Behind the rear cover of a robot's elbow, the main harness ends in four round plug couplings, and one part has to hold all four where a fitter can reach them. Measured from the lower of two M4 threads on a cast boss, x to the right and y up, the second thread is at (0, 10), and the housing's roof is an arc of 145 mm radius about (58, −107). The couplings have 12 mm bodies with 14 mm collars, snap into 1.5 mm sheet and weigh 9 g each; the space is dry, the elbow swings at up to 330 degrees a second, and 1,000 a year are wanted.

The couplings' barbs fix the sheet at 1.5 mm. I use galvanised DX51D and laser-cut it; in a dry housing it needs no further coating.

The four 12.1 mm holes stand in two staggered rows, to the right of the screws and under the roof. In each row they are 14.5 mm apart, which leaves 0.5 mm between collars and 2.4 mm of steel between holes. The outline follows them 8.5 mm from their centres and stays about 1 mm inside the roof's arc.

A tapering neck joins this field to two 4.5 mm holes for the M4 screws. Two screws 10 mm apart keep the plate from turning.

The thin neck carries couplings and cables, but not the push or pull of a plug. The fitter holds the socket from behind while mating or parting it.

The part in CadQuery (millimetres):

```python
"""Coupling plate, seen from the rear cover, with x to the right and y up. The lower M4 thread, from which the brief measures, is at (-58, 62) here; z = 0 lies on the cast boss."""

import cadquery as cq

CLEARANCE = {3: 3.4, 4: 4.5, 5: 5.5, 6: 6.6, 8: 9, 12: 13.5}
PANEL_T = 1.5
PANEL_SCREWS = [(-58, 62), (-58, 72)]
PANEL_EAR = 10
PANEL_COUPLINGS = {("J5", 1): (-40, 72), ("J5", -1): (-35, 86), ("J6", -1): (-20.5, 86), ("J6", 1): (-25.5, 72)}
COUPLING_D = 12
COUPLING_COLLAR = 14


def slab(points, r, thickness):
    """A plate with a taut outline round circles of radius r at the corners of a convex polygon."""
    return cq.Workplane("XY").polyline(points).close().offset2D(r, "arc").extrude(thickness)


couplings = list(PANEL_COUPLINGS.values())

plate = (
    slab(couplings, COUPLING_COLLAR / 2 + 1.5, PANEL_T)
    .union(slab([*PANEL_SCREWS, min(couplings)], PANEL_EAR / 2, PANEL_T))
)
plate = plate.cut(cq.Workplane("XY").pushPoints(couplings).circle((COUPLING_D + 0.1) / 2).extrude(PANEL_T))
plate = plate.cut(cq.Workplane("XY").pushPoints(PANEL_SCREWS).circle(CLEARANCE[4] / 2).extrude(PANEL_T))

result = plate
```
